Needed: 600 covers a year for the rear of a 180 mm square servo motor in a dusty hall. Measured from the motor's rear face, the cover encloses a brake of 140 mm diameter up to 46 mm, with three M6 screw heads on a 124 mm circle standing 6 mm higher. On the brake sits an encoder of 58 mm diameter, up to 74 mm, with 3 mm screw heads on top. A signal connector with a 7 mm long M16 × 1.5 thread enters on the axis from behind. Four M8 tie screws with 13 mm heads clamp the cover, at 79 × 42 mm from the axis, repeated every 90°. A driver must still pass the corners to reach M12 screws at 70.7 × 70.7 mm.

The contents are a wide drum with a narrow one on top, and the cover follows them in two steps. A plain cylinder would carry empty space over the encoder.

It is cast in A356 on one core with 5 mm walls, and only the flange and the connector's face are milled. The wide room is 147 mm across at its narrow end, which leaves 3.5 mm round the brake. Its step lies at 56 mm, 4 mm above the M6 heads. Outside, this part is 160 mm across, so the tie screws' heads, which start 83 mm from the axis, clear it by 3 mm.

The narrow room is 86 to 88 mm wide and leaves space beside the encoder for its lead. It ends at 82 mm, 5 mm above the encoder's screws. The end wall is 8 mm thick, so the connector's 7 mm thread doesn't reach inside. The flange is 10 mm thick with its corners cut back for the driver.

The part in FreeCAD (millimetres):

```python
"""Large motor cover. z = 0 is the motor's front face; its rear face, on which the cover stands, lies at z = 194."""

import math
import FreeCAD as App
import Part
from FreeCAD import Vector

DRAFT = 1.5
SLOPE = math.tan(math.radians(DRAFT))
CLEAR = 9  # clearance hole of the M8 ties
HEAD = 18  # ISO 4762 head of the M12 mounting screws

SIDE = 180
PCD = 200
FRONT = 24
FRAME = 150
REAR = 20
COVER = 90
BRAKE_D, BRAKE_L = 140, 46
TIE_AT = (79, 42)
ENCODER_D = 58

BRAKE_Z = FRONT + FRAME + REAR
ENCODER_Z = BRAKE_Z + BRAKE_L
TOP = BRAKE_Z + COVER
COVER_FLANGE_T = 10
COVER_WALL = 5
COVER_END_T = 8
SIGNAL_PLUG = 16


def polar(r, angle, centre=(0, 0)):
    return centre[0] + r * math.cos(math.radians(angle)), centre[1] + r * math.sin(math.radians(angle))


def turned(*profile):
    """A solid of revolution about z, from corners (diameter, z), or (diameter, z, r) where one is rounded."""
    corners = [Vector(c[0] / 2, 0, c[1]) for c in profile]
    points = []
    for i, c in enumerate(profile):
        p = corners[i]
        if len(c) == 2:
            points.append([p])
            continue
        r = c[2]
        u = (corners[i - 1] - p).normalize()
        v = (corners[(i + 1) % len(corners)] - p).normalize()
        half = u.getAngle(v) / 2
        start = p + u * (r / math.tan(half))
        end = p + v * (r / math.tan(half))
        middle = p + (u + v).normalize() * (r / math.sin(half) - r)
        points.append([start, middle, end])
    edges = []
    for a, b in zip(points, points[1:] + points[:1]):
        if len(a) == 3:
            edges.append(Part.Arc(*a).toShape())
        edges.append(Part.makeLine(a[-1], b[0]))
    return Part.Face(Part.Wire(edges)).revolve(Vector(0, 0, 0), Vector(0, 0, 1), 360)


def disc(d, z0, z1, at=(0, 0)):
    return Part.makeCylinder(d / 2, z1 - z0, Vector(at[0], at[1], z0))


def belt(circles, z=0):
    """The outline that runs anticlockwise round circles (x, y, r); a negative r is a hollow."""
    pairs = list(zip(circles, circles[1:] + circles[:1]))
    ways = [math.degrees(math.atan2(b[1] - a[1], b[0] - a[0]) - math.acos((a[2] - b[2]) / math.dist(a[:2], b[:2]))) for a, b in pairs]
    edges = []
    for (a, b), before, after in zip(pairs, ways[-1:] + ways, ways):
        turn = (after - before) % 360 - 360 * (a[2] < 0)
        edges.append(Part.Arc(*[Vector(*polar(a[2], before + turn * f, a), z) for f in (0, 0.5, 1)]).toShape())
        edges.append(Part.makeLine(Vector(*polar(a[2], after, a), z), Vector(*polar(b[2], after, b), z)))
    return Part.Wire(edges)


def drafted(circles, z0, z1):
    """The belt at z0, drawn to z1 with draft."""
    inset = abs(z1 - z0) * SLOPE
    return Part.makeLoft([belt(circles, z0), belt([(x, y, r - inset) for x, y, r in circles], z1)], True, True)


def motor_outline():
    """A square whose corners are cut back for the mounting screws' driver."""
    bolt, free, side = PCD / 2 / math.sqrt(2), HEAD / 2 + 2.5, SIDE / 2
    quarter = [(side - 4, bolt - free - 4, 4), (bolt, bolt, -free), (bolt - free - 4, side - 4, 4)]
    return [(*polar(math.hypot(x, y), math.degrees(math.atan2(y, x)) + a), r) for a in (0, 90, 180, 270) for x, y, r in quarter]


def cover_steps():
    """Inside: the widths round brake and encoder, and the height of the step between them."""
    return BRAKE_D + 10, ENCODER_D + 30, ENCODER_Z + 10


def motor_cover_room():
    wide, slim, step = cover_steps()
    return turned((0, BRAKE_Z - 30), (wide - 1, BRAKE_Z - 30), (wide + 0.4, BRAKE_Z - 3), (wide - 3, step, 2), (slim, step, 2),
                  (slim - 2, TOP - COVER_END_T, 3), (0, TOP - COVER_END_T))


def motor_cover_skin():
    wide, slim, step = cover_steps()
    wide, slim, step = wide + 2 * COVER_WALL, slim + 2 * COVER_WALL, step + COVER_WALL
    flange = drafted(motor_outline(), BRAKE_Z, BRAKE_Z + COVER_FLANGE_T)
    dome = turned((0, BRAKE_Z + 2), (wide, BRAKE_Z + 2), (wide - 3, step, 2), (slim, step, 2), (slim - 2, TOP - 4), (slim - 10, TOP), (0, TOP))
    return flange.fuse(dome).removeSplitter()


def make_motor_cover():
    x, y = TIE_AT
    ties = [(x, y), (-y, x), (-x, -y), (y, -x)]
    cover = motor_cover_skin().cut(motor_cover_room())
    for at in ties:
        cover = cover.cut(disc(CLEAR, BRAKE_Z, BRAKE_Z + COVER_FLANGE_T + 0.5, at))
    cover = cover.cut(disc(SIGNAL_PLUG, TOP - COVER_END_T, TOP + 0.5))
    return cover.removeSplitter()


result = make_motor_cover()
Part.show(result)
```
